The upper frame plate of a 1.7 kg camera drone ties together four arm roots, set at 45° to the fore-and-aft line, each with M2.5 threads 50 mm from the centre (11 mm either side of the arm's axis) and 66 mm out (12 mm either side). From the same centre, with y aft, it also meets two leg braces at (±43.1, ±4.5), a radio at (±22, −52.5) and (±22, −78.5) and a receiver shelf at (±17.5, 66), all M2.5, while signal leads drop past it at (±32, ±8), canopy columns of 8.6 mm diameter stand at (±17, ±91), and the canopy's walls are at x = ±39 beyond y = ±67. In a hard landing each brace pushes inward with about 580 N; 100 plates are needed a year for outdoor use.

The load lies in the plate's own plane, so a thin flat sheet does the job. I use 1.5 mm phenolic laminate, which is light and doesn't conduct under the electronics. It is drilled and milled to outline from sheet, with no tooling.

Four lobes follow the arm roots and leave at least 4.7 mm of material round the outermost holes. Between them the plate narrows to 96 mm at the braces. Nose and tail are 60 mm wide, which leaves 9 mm to each canopy wall for leads, and end at y = ±85, 1.7 mm short of the columns.

Two 8 × 30 mm slots at x = ±32 pass the signal leads. As a beam held at both ends, the 12 mm strip outside each slot sees 1,980 N·mm / 36 mm³ = 55 MPa, still to be tested. Slots and inside corners have 3 mm radii, which a cutter of up to 6 mm can follow. All 26 screw holes are 2.7 mm, so one drill makes them.

The model, in OpenSCAD:

```openscad
// Top plate.

$fn = 96;

ARM_ANGLES = [225, 315, 45, 135]; // front right, front left, rear left, rear right
BOARD_Z = 187.4;
PLATE_T = 1.5;
FRAME_HOLE = 2.7; // clearance for M2.5 screws
ROOT_SCREWS = [[50, -11], [50, 11], [66, -12], [66, 12]];
PLATE_CORNER = 3;
PLATE_LOBE_R = 6;
// x, y and corner radius
PLATE_EDGE = [
    [30, 85, PLATE_CORNER],
    [30, 56, PLATE_CORNER],
    [40.5, 65.5, PLATE_LOBE_R],
    [65.5, 40.5, PLATE_LOBE_R],
    [48, 21, PLATE_CORNER]
];
PLATE_SLOTS = [[-32, 0], [32, 0]];
PLATE_SLOT_SIZE = [8, 30];
SKID_X = 140;
SKID_Z = 10.5;
SPLAY = 25.5;
LEG_REACH = (BOARD_Z - SKID_Z) / cos(SPLAY);
SOCKET_X = SKID_X - LEG_REACH * sin(SPLAY);
STAY_SCREWS = [[-12.5, -4.5], [-12.5, 4.5]];
RADIO_Y = -65.5;
RADIO_SCREWS = [for (x = [-22, 22], y = [-13, 13]) [x, y]];
SHELF_Y = 66;
SHELF_SCREW = 17.5;

function reversed(list) = [for (i = [len(list) - 1 : -1 : 0]) list[i]];

// An outline that is symmetric both ways, from its corners between +y and +x.
function four_quarters(quarter) =
    let (half = concat(quarter, [for (p = reversed(quarter)) [p.x, -p.y, p.z]]))
    concat(half, [for (p = reversed(half)) [-p.x, p.y, p.z]]);

// The arc that rounds corner p, between its neighbours a and b.
function corner_arc(a, p, b, r) =
    let (
        u = (a - p) / norm(a - p),
        v = (b - p) / norm(b - p),
        half = acos(u * v) / 2,
        centre = p + (u + v) / norm(u + v) * r / sin(half),
        from = p + u * r / tan(half) - centre,
        to = p + v * r / tan(half) - centre,
        start = atan2(from.y, from.x),
        sweep = sign(cross(from, to)) * (180 - 2 * half),
        steps = ceil($fn * abs(sweep) / 360)
    )
    [for (i = [0 : steps])
        let (angle = start + sweep * i / steps)
        centre + r * [cos(angle), sin(angle)]];

function xy(p) = [p.x, p.y];

function rounded(corners) =
    let (n = len(corners))
    [for (i = [0 : n - 1])
        each corner_arc(
            xy(corners[(i + n - 1) % n]),
            xy(corners[i]),
            xy(corners[(i + 1) % n]),
            corners[i].z
        )];

module rounded_rectangle(size, corner) {
    offset(r = corner)
        square([size.x - 2 * corner, size.y - 2 * corner], center = true);
}

module holes(d, at) {
    for (p = at)
        translate(p)
            circle(d = d);
}

module plate_holes() {
    for (angle = ARM_ANGLES)
        rotate(angle)
            holes(FRAME_HOLE, ROOT_SCREWS);

    translate([0, RADIO_Y])
        holes(FRAME_HOLE, RADIO_SCREWS);

    holes(FRAME_HOLE, [for (side = [-1, 1]) [side * SHELF_SCREW, SHELF_Y]]);

    for (angle = [0, 180])
        rotate(angle)
            translate([SOCKET_X, 0])
                holes(FRAME_HOLE, STAY_SCREWS);
}

linear_extrude(height = PLATE_T)
    difference() {
        polygon(rounded(four_quarters(PLATE_EDGE)));

        for (p = PLATE_SLOTS)
            translate(p)
                rounded_rectangle(PLATE_SLOT_SIZE, PLATE_CORNER);

        plate_holes();
    }
```
